This is the dead axle of a tracked robot's front pulley, and it also pins the nose truss to the frame.

Take the inboard pair of plates as datum: their face toward the pulley is 0. That pair, 6 mm each, lies from 0 to -12, and the outboard pair from 79 to 91. All four have reamed 10 mm holes. The pulley turns on two 6001 bearings, 12 mm bore and 8 mm wide, whose outer faces lie at 25 and 75. A loose ring fills most of the gap to 79.

Loads: 1.6 kN on the pulley when the robot drops off an obstacle. A wall hit on the nose puts about 1.9 kN of shear between the two plates at each end. The axle must also hold the plate pairs at their distance, and the outboard plates must come off to change a pulley. Two a year.

Two jobs meet here, carrying the pulley and pinning the plates, so the axle has a different diameter for each.

It is turned from 7075 bar. A 16 mm length from 0 to 25 ends in the shoulder for the inner bearing. From there to 79 it is 11.98 mm, so the bearings slide on. Under 1.6 kN the bending at the inner bearing is about 17 N m, or 100 MPa.

At each end a 9.95 mm pilot enters both plates and takes their shear. It is 11.5 mm long in 12 mm of plate, so an end bolt clamps the plates against the shoulders and not the pilot's tip. The M6 thread inside leaves a pilot wall of 2 mm, and 1.9 kN over 49.5 mm² is 38 MPa. That thin wall is why I choose 7075. The threads are 22 mm deep and so reach past the pilots into the thicker part.

CAD program (FreeCAD, mm):

```python
"""Front axle."""

from math import radians, tan
import FreeCAD as App
import Part
from FreeCAD import Vector

PLATE = 6
PITCH = {6: 1}
LEAD_IN = 0.5
INNER_X, PLATE_GAP = 264, 85
OUTER_X = INNER_X + PLATE + PLATE_GAP
BELT_X = 301
AXLE_D = 12
AXLE_SHOULDER_D = 16
PILOT_D, PILOT_PLAY, PILOT_SHORT = 10, 0.05, 0.5  # pilots in reamed holes take the shear, and their bolts only clamp


def tapped(shape, d, depth, mouth, way):
    """Blind threads, drilled three pitches deeper, with the drill's point."""
    core, floor = d - PITCH[d], depth + 3 * PITCH[d]
    shape = shape.cut(Part.makeCylinder(d / 2, depth, mouth, way))
    shape = shape.cut(Part.makeCylinder(core / 2, floor, mouth, way))
    return shape.cut(Part.makeCone(core / 2, 0, core / 2 / tan(radians(59)), mouth + way * floor, way))


def turned(profile):
    """A solid of revolution about z through (radius, z) corners."""
    points = [Vector(r, 0, z) for r, z in profile]
    face = Part.Face(Part.makePolygon(points + points[:1]))
    return face.revolve(Vector(0, 0, 0), Vector(0, 0, 1), 360)


TRUSS_X, TWO_PLATES = INNER_X + 2 * PLATE, 2 * PLATE - PILOT_SHORT
AXLE_THREAD, AXLE_PLAY = 22, 0.02

length, shoulder = OUTER_X - TRUSS_X, BELT_X - TRUSS_X
bottom, top = -TWO_PLATES, length + TWO_PLATES
pilot_r = (PILOT_D - PILOT_PLAY) / 2
full_r = AXLE_SHOULDER_D / 2
top_r = (AXLE_D - AXLE_PLAY) / 2

rod = turned([
    (0, bottom),
    (pilot_r - LEAD_IN, bottom),
    (pilot_r, bottom + LEAD_IN),
    (pilot_r, 0),
    (full_r, 0),
    (full_r, shoulder),
    (top_r, shoulder),
    (top_r, length),
    (pilot_r, length),
    (pilot_r, top - LEAD_IN),
    (pilot_r - LEAD_IN, top),
    (0, top),
])
rod = tapped(rod, 6, AXLE_THREAD, Vector(0, 0, top), Vector(0, 0, -1))
rod = tapped(rod, 6, AXLE_THREAD, Vector(0, 0, bottom), Vector(0, 0, 1))

result = rod
Part.show(result)
```
